One chest strap of a corset is hard to grasp, and the helper needs something to draw it by. The strap is 20 mm wide and ends 6 mm past a 3 mm rivet, which also holds a flat steel hook; the hook is 18 mm wide and reaches 35 mm past the rivet. The new part joins the same rivet, under the strap, and must leave the hook free to go over its stud. It is pulled by hand, lies near the wearer's clothes and is needed twice a year.

Fingers need a grip beyond the steel hook, so length matters most. The tab reaches 68 mm past the rivet, which leaves 33 mm to hold in front of the hook. It is 10 mm wide at the rivet and swells to 12 mm at the far end, where the fingers close on it, and both ends are round.

I choose leather, 2 mm thick. It is soft against clothing and bends out of the way, which a metal or hard plastic tab would not do.

A single 3.2 mm hole takes the shared rivet. With only one fixing the tab can be turned aside before the hook drops over its stud; a second one would hold it in the way. The outline is cut by laser, which needs no punch for two pieces a year.

CAD program (OpenSCAD, mm):

```openscad
// Pull tab.

$fn = 192;

RIVET_D = 3;
WEB = 2;
PULL_TAB_L = 62;

RIVET_HOLE = RIVET_D + 0.2;
eps = 0.01;

// The outline that a belt takes round circles [x, y, radius].
module belt(circles) {
    hull()
        for (c = circles)
            translate([c[0], c[1]])
                circle(r = c[2]);
}

// A plate of the child outline with cut holes [x, y, d].
module flat_piece(t, holes = []) {
    difference() {
        linear_extrude(height = t)
            children();
        for (h = holes)
            translate([h[0], h[1], -eps])
                cylinder(d = h[2], h = t + 2 * eps);
    }
}

flat_piece(WEB, [[0, 0, RIVET_HOLE]])
    belt([[0, 0, 5], [PULL_TAB_L, 0, 6]]);
```
